The parachute unit stands on a part that closes the barrel's foot and houses the trigger. Heights are from its underside.

The barrel has 105 mm outside and 102 mm inside diameter, is bored to 103 mm over its lowest 11 mm, starts at 20 mm, and has four 2.4 mm holes at 25 mm, 45° off the main axes. Inside it a gas generator, 90.4 mm across and 8 mm thick, pushes down with 800 N when it fires.

Below go a trigger board 60 × 44 × 4 mm, a cell 40 × 25 × 6 mm on a 1 mm pad, a 12 mm push button on one side at 9 mm and a lead out at 9 mm, 90° from the button. A 1.5 mm cover plate closes the underside with four 2.2 mm screws on 64 × 62 mm. A bracket lies directly under that plate, with four 2.9 mm screws on 40 × 88 mm. 60 a year.

Pockets, ears and side openings in one small part would take several set-ups to mill. At 60 a year I sinter it from PA12, which also takes thread-forming screws.

A 5 mm floor separates generator and electronics. Under 800 N a 3 mm floor would bend across the 71 mm wide bay at roughly 30 MPa, and the igniter hole in its middle about doubles that at the hole's edge, to 60 MPa. Sintered PA12 breaks at about 48 MPa, so 3 mm is too weak. 5 mm brings the hole's edge to 60 × (3/5)² = 22 MPa. A test firing must prove it. Above it a 5.75 mm thick spigot, 102.5 mm in diameter, centres the barrel and takes its four screws. Its bore is 91 mm. A bore of 90.5 mm would leave the generator only 0.1 mm of play, less than the 0.3 mm by which a sintered bore can come out small; 91 mm leaves at least 0.3 mm even then.

The bay below is 16 mm high; cell and board use 11 mm, and the other 5 mm is for wires. Two sides are cut flat, 76 mm apart, which makes room for four ears almost within the round outline. The ears reach 1.5 mm below the underside, past the cover plate, so they stand directly on the bracket. The button has a 12.3 mm hole in the round side, the lead a 6 mm hole in a flat, and the igniter wires a 5 mm hole in the floor.

CAD program (build123d, mm):

```python
"""Parachute base."""

import math
from build123d import *

BOND = 0.15
PILOT = {2.2: 1.8, 2.9: 2.3}  # thread-forming screws in nylon
BARREL_D = 105
BARREL_WALL = 1
BASE_H = 20
BASE_FLAT = 38
SPIGOT_H = 10
GENERATOR_BORE = 91  # the generator has 90.4, and a sintered bore can come out 0.3 small
BAY_H = 16  # leaves a floor of 5, which bears the generator's 800 N
BASE_COVER_T = 1.52
EAR_SCREWS = (40, 88)
COVER_SCREWS = (64, 62)
BARREL_PLAY, BARREL_SCREW_Z = 0.25, BASE_H + 5
PORT_D, PORT_Z, BUTTON_D = 6, 9, 12  # the lead leaves by a flat of the base; the power button is on its round side


def polar(radius, degrees):
    return radius * math.cos(math.radians(degrees)), radius * math.sin(math.radians(degrees))


def corners(length, width):
    return [(a * length / 2, b * width / 2) for a in (1, -1) for b in (1, -1)]


def block(xs, ys, zs):
    xs, ys, zs = sorted(xs), sorted(ys), sorted(zs)
    return Solid.make_box(xs[1] - xs[0], ys[1] - ys[0], zs[1] - zs[0], Plane((xs[0], ys[0], zs[0])))


def pin(a, b, d):
    return Solid.make_cylinder(d / 2, (Vector(b) - Vector(a)).length, Plane(a, z_dir=Vector(b) - Vector(a)))


def polygon(points):
    return Face(Wire.make_polygon([Vector(*p) for p in points]))


def turned(profile):
    """The solid of revolution about Z of a list of (radius, z)."""
    return Solid.revolve(polygon([(r, 0, z) for r, z in profile]), 360, Axis.Z)


def base_outline():
    with BuildSketch() as outline:
        Circle(BARREL_D / 2)
        Rectangle(BARREL_D + 1, 2 * BASE_FLAT, mode=Mode.INTERSECT)
    return outline.face()


inside = BARREL_D / 2 - BARREL_WALL - BARREL_PLAY
with BuildPart() as base:
    extrude(base_outline(), BASE_H - 2, dir=(0, 0, 1))
    add(turned([(0, BASE_H - 2), (BARREL_D / 2, BASE_H - 2), (BARREL_D / 2, BASE_H), (inside, BASE_H), (inside, BASE_H + SPIGOT_H - 1), (inside - 1, BASE_H + SPIGOT_H), (GENERATOR_BORE / 2, BASE_H + SPIGOT_H), (GENERATOR_BORE / 2, BASE_H + 1), (0, BASE_H + 1)]))
    with BuildSketch():  # electronics bay
        Circle(BARREL_D / 2 - 3)
        Rectangle(BARREL_D, 2 * BASE_FLAT - 5, mode=Mode.INTERSECT)
        with Locations(*corners(*COVER_SCREWS)):
            Circle(4.6, mode=Mode.SUBTRACT)
    extrude(amount=BAY_H, mode=Mode.SUBTRACT)
    for x, y in corners(*EAR_SCREWS):  # mounting ears in the two recesses
        add(block((x - 4.5, x + 4.5), (math.copysign(BASE_FLAT, y), y + math.copysign(4, y)), (-BASE_COVER_T, 9)) - block((-60, 60), (-BASE_FLAT - 0.4, BASE_FLAT + 0.4), (-5, 0)))
    add([pin((*p, -5), (*p, 10), PILOT[2.9]) for p in corners(*EAR_SCREWS)], mode=Mode.SUBTRACT)
    add([pin((*p, 0), (*p, 10), PILOT[2.2]) for p in corners(*COVER_SCREWS)], mode=Mode.SUBTRACT)
    add([pin((*polar(40, a), BARREL_SCREW_Z), (*polar(60, a), BARREL_SCREW_Z), PILOT[2.2]) for a in range(45, 360, 90)], mode=Mode.SUBTRACT)
    add([pin((0, -30, PORT_Z), (0, -45, PORT_Z), PORT_D), pin((40, 0, PORT_Z), (60, 0, PORT_Z), BUTTON_D + 2 * BOND), pin((0, 0, 10), (0, 0, 30), 5)], mode=Mode.SUBTRACT)

result = base.part
```
